- Job: joins the tube of a robot's upper arm to the elbow joint's side port. One per robot, 200 a year.
- Datum: the port's face, 124 mm across.
- Port: a ring groove for a spigot, 95 outside, 84 inside and 7.3 deep, with ribs level with the face inside it; ten M4 threads, 8.8 deep, on a 107 circle. An M4 set screw, 4 mm below the face, fixes the angle; seen from the tube, it lies 18° anticlockwise of one of the tube's pin holes.
- Tube: outside 98, bored to 90.6 for a depth of 26. Its end is 28 mm from the datum. Two opposite 3.98 mm pin holes lie 12.5 mm from that end.
- A rubber band, 6 wide, 120 inside when free and 124 outside, covers the seam at the port.
- Wires and a hose pass through the middle.
- Load about 250 N m in normal motion, in bending or twist. If the forearm is blocked, the shoulder can twist it with up to 459 N m.
- Fitters must be able to remove the elbow joint while the tube stays whole.

The joint must come off but the tube need not, so the port side is screwed and the tube side bonded. The piece is turned from 6061-T6 hollow bar, which keeps spigot and plug on one axis.

Ten M4 at 4 kN hold 10 x 4,000 x 0.15 x 0.0535 = 320 N m by friction, above the 250 of normal motion. Under 459 they could slip by the small play of set screw and holes, so that case is to be tested. Their heads sit in 8 mm counterbores that open toward the tube. On the 107 circle these pass the tube with 0.5 mm to spare, so a straight key reaches every screw.

Outside, a flare leads from 124 to 98 mm. A rebate of 121 mm stretches the rubber band, which then stands about 0.5 mm proud.

The plug is 90.4 mm across and 25 long, with 0.1 mm for adhesive, and bears about 1.6 MPa in bending. Two reamed cross holes take the pins. A notch in the 94.9 mm spigot meets the set screw, and the 82 mm bore leaves ample room for wires.

CAD program (CadQuery, mm):

```python
"""Elbow adapter."""

import cadquery as cq

r = 62
disc, screw, screw_len, adapter_screw_len, screw_r = 5.5, 4, 14, 16, 53.5
pilot_r = 47.5
PORT_SCREWS = 10
CLOCK_AT = 108
CLOCK_PLAY = 0.1
WASHERS = {3: (7, 0.5), 4: (9, 0.8), 5: (10, 1)}  # across and thick, under the hexagon screws at the joints' flanges; this piece's cap screws have none
SPIGOT_WALL = 2.5
PILOT_PLAY = 0.05
BAND_ROOM = 2.5
RING_T = 1
TRIM_BAND_W = 6
disc_r, spigot_h = r - BAND_ROOM, screw + 3
engaged = screw_len - disc - WASHERS[screw][1]
UPPER_TUBE_R, UPPER_TUBE_WALL, PLUG_LEN, PLUG_WALL = 49, 4, 25, 4
BOND_GAP = 0.1
TUBE_SKIM = 0.3
LINK_PIN_D = 4
ELBOW_FLARE = 28
CLEARANCE = {2.5: 2.9, 3: 3.4, 4: 4.5, 5: 5.5, 6: 6.6, 8: 9, 10: 11}
COUNTERBORE = {3: 6.5, 4: 8, 5: 10, 6: 11, 8: 15, 10: 18}
UPPER_PLUG_R = UPPER_TUBE_R - UPPER_TUBE_WALL + TUBE_SKIM - BOND_GAP

height = ELBOW_FLARE


def adapter_body():
    """A flare from a port to the upper arm's tube, with a rebate for the band and a plug that is bonded in the tube."""
    spigot_r, seat, plug = pilot_r - PILOT_PLAY, disc_r + RING_T, UPPER_PLUG_R
    spigot_bore = spigot_r - SPIGOT_WALL
    bore, waist = plug - PLUG_WALL, height * 0.7
    flare_z, end = TRIM_BAND_W + 3, height + PLUG_LEN
    return (
        cq.Workplane("XZ")
        .polyline([
            (spigot_bore, -spigot_h), (spigot_r - 0.5, -spigot_h), (spigot_r, -spigot_h + 0.5), (spigot_r, 0),
            (seat, 0), (seat, TRIM_BAND_W), (r, TRIM_BAND_W), (r, flare_z),
            (UPPER_TUBE_R, waist), (UPPER_TUBE_R, height),
            (plug, height), (plug, end - 1), (plug - 1, end), (bore, end),
            (bore, min(waist, spigot_bore - bore)), (spigot_bore, 0),
        ])
        .close()
        .revolve(360, (0, 0, 0), (0, 1, 0))
        .edges(cq.selectors.BoxSelector((-1, -1, flare_z - 0.5), (1, 1, flare_z + 0.5)))
        .fillet(2)
        .edges(cq.selectors.BoxSelector((-1, -1, waist - 0.5), (1, 1, waist + 0.5)))
        .fillet(height / 2.5)
    )


clock_notch = (
    cq.Workplane("XY", origin=(0, 0, -spigot_h))
    .center(pilot_r - 1.25, 0)
    .rect(4, screw + CLOCK_PLAY)
    .extrude(spigot_h - 1)
    .rotate((0, 0, 0), (0, 0, 1), CLOCK_AT)
)

# Two pins clock each plug in its tube, so that the joints at the link's ends are parallel.
plug_pin_holes = (
    cq.Workplane("XZ", origin=(0, 0, height + PLUG_LEN / 2))
    .circle((LINK_PIN_D + 0.02) / 2)
    .extrude(UPPER_TUBE_R, both=True)
)

result = (
    adapter_body()
    .cut(clock_notch)
    .copyWorkplane(cq.Workplane("XY", origin=(0, 0, height)))
    .polarArray(screw_r, 180 / PORT_SCREWS, 360, PORT_SCREWS)
    .cboreHole(CLEARANCE[screw], COUNTERBORE[screw], height - adapter_screw_len + engaged, height)
    .cut(plug_pin_holes)
)
```
